A robot's wrist body turns between two cheeks of a fork. A reducer carries one side; on the other, a journal is needed that also lets leads into the wrist.

With the wrist body's flat face as zero:

- The body has a 38 H7 pilot bore and four M4 threads on a 47 mm circle.
- The bearing is a 61812, 60 by 78 by 10 mm, and sits from 10 to 20 mm out. Its outer ring floats in the cheek.
- Journal and bearing must go in and come out together, from outside, through the cheek's 78 mm bore.
- Two leads pass through the middle. Their plugs measure up to 19 by 13 mm.
- Radial load is up to 500 N. The joint turns 130° either way at 375°/s.

Needed: 400 a year.

Journal and bearing must come out as one, so the screws have to be reached inside the bearing's bore. That sets the whole section. Four M4 heads sink into 7.5 mm counterbores on the 47 mm circle, which leaves 2.75 mm of metal under the bearing and only 1.25 mm under the circlip's groove. With walls so thin I choose steel, C45, turned from bar in two chuckings and then drilled.

A spigot 6 mm long centres the part in the body. A 64 mm shoulder, 10 mm thick, sets the bearing's place and still passes the cheek's bore. The journal is 60.01 mm, a light press fit for the inner ring, and a circlip at 20 mm holds the ring on.

The lead plugs measure 23 mm across their corners, so the bore is 28 mm. It flares to 36 mm at the outer end, where the leads bend away.

CAD program (FreeCAD, mm):

```python
"""Trunnion."""

import math
import FreeCAD as App
import Part
from FreeCAD import Vector

PLAY = 0.03  # comes off pilots and spigots
CLEAR = {3: 3.4, 4: 4.5, 5: 5.5, 6: 6.6, 8: 9, 10: 11, 14: 15.5, 16: 18}


def polar(r, angle):
    return r * math.cos(math.radians(angle)), r * math.sin(math.radians(angle))


def ring(circle, count, first=0):
    """Spots on a pitch circle."""
    return [polar(circle / 2, first + 360 * k / count) for k in range(count)]


def spun(*points):
    """Revolves a profile of (radius, height) about the Z axis."""
    corners = [Vector(r, 0, z) for r, z in points]
    face = Part.Face(Part.makePolygon(corners + corners[:1]))
    return face.revolve(Vector(0, 0, 0), Vector(0, 0, 1), 360)


FORK_GAP = 50
BEARING_5 = (60, 78, 10)  # 61812; its outer ring floats, as the reducer's bearing places the wrist
WRIST_FLAT = 40
TRUNNION_PILOT, TRUNNION_CIRCLE, TRUNNION_FLANGE, TRUNNION_BORE = 38, 47, 64, 28

TRUNNION_GRIP, TRUNNION_SPIGOT, TRUNNION_SHOULDER = 9, 6, FORK_GAP - WRIST_FLAT
CIRCLIP_GROOVE, CIRCLIP_WIDTH, CIRCLIP_Z = 57, 2.15, TRUNNION_SHOULDER + BEARING_5[2]  # DIN 471 60
JOURNAL_R, SPIGOT_R, TRUNNION_END = BEARING_5[0] / 2 + 0.005, (TRUNNION_PILOT - PLAY) / 2, CIRCLIP_Z + 5

outer = [(SPIGOT_R - 0.6, -TRUNNION_SPIGOT), (SPIGOT_R, 0.6 - TRUNNION_SPIGOT), (SPIGOT_R, 0),
         (TRUNNION_FLANGE / 2, 0), (TRUNNION_FLANGE / 2, TRUNNION_SHOULDER),
         (JOURNAL_R, TRUNNION_SHOULDER), (JOURNAL_R, TRUNNION_END - 0.6), (JOURNAL_R - 0.6, TRUNNION_END)]
inner = [(TRUNNION_BORE / 2 + 2, -TRUNNION_SPIGOT), (TRUNNION_BORE / 2, 2 - TRUNNION_SPIGOT),
         (TRUNNION_BORE / 2, TRUNNION_GRIP + 4), (TRUNNION_BORE / 2 + 4, TRUNNION_END)]
trunnion = spun(*outer, *reversed(inner))

# circlip groove
groove = spun((CIRCLIP_GROOVE / 2, CIRCLIP_Z), (TRUNNION_FLANGE / 2, CIRCLIP_Z),
              (TRUNNION_FLANGE / 2, CIRCLIP_Z + CIRCLIP_WIDTH), (CIRCLIP_GROOVE / 2, CIRCLIP_Z + CIRCLIP_WIDTH))
trunnion = trunnion.cut(groove)

for x, y in ring(TRUNNION_CIRCLE, 4, 45):
    # screw heads
    head = Part.makeCylinder(7.5 / 2, TRUNNION_END - TRUNNION_GRIP + 0.5, Vector(x, y, TRUNNION_GRIP))
    # screws
    screw = Part.makeCylinder(CLEAR[4] / 2, TRUNNION_GRIP + 0.7, Vector(x, y, -0.2))
    trunnion = trunnion.cut(head).cut(screw)

result = trunnion
Part.show(result)
```
